The lid of a vehicle hull is pulled shut by two hand screws. At each, the lid needs something for the screw to press on; that is your part.

It stands out from the lid's upright steel skirt, with its underside level with the lid's lower face. The screw's axis lies 24 mm out from the skirt. Straight below, touching when shut, is a fixed lug with an M8 thread 12 mm deep. The screw has a 14 mm collar and a stud 20 mm long. A small brace, 3 mm thick, will stand on top of your part, with its outer face 16 mm from the axis along the skirt.

Before the two faces meet, the lid's seal pushes back with about 500 N here. The lid swings on a distant hinge, so the screw won't always meet the hole squarely. Outdoor use; 400 a year.

The stud is 20 mm long and the thread below is 12 deep, so up to 8 mm is free for this lug. At 6 mm the stud fills the thread and stands 2 mm through.

Without help from the brace, 500 N × 24 mm on a root 32 × 6 mm gives 12,000 / 192 = 62 MPa, low for S235. Once the faces touch, the screw only squeezes the two lugs together and harder turning doesn't bend them.

The lug is 32 mm wide, which brings its edge flush with the brace, and ends in a half circle round the screw, where hands and clothes pass. The hole is 10 mm for an M8 stud. That gives 1 mm all round for the lid's swing, while the 14 mm collar still covers it.

It is laser-cut and tumbled, welded to the skirt, and coated with the lid.

The part in CadQuery (millimetres):

```python
"""Lid lug."""

import cadquery as cq

SHOULDER_X = 405
LOCK = (429, 432)  # the lid's two hand screws, as (x, y)
LOCK_LUGS = (12, 6)  # thickness on tub and lid

t = LOCK_LUGS[1]
d = 10
reach = LOCK[0] - SHOULDER_X

result = (
    cq.Workplane("XY")
    .circle(16)
    .extrude(t)
    .union(cq.Workplane("XY").center(-reach / 2, 0).rect(reach, 32).extrude(t))
    .cut(cq.Workplane("XY").circle(d / 2).extrude(t))
)
```
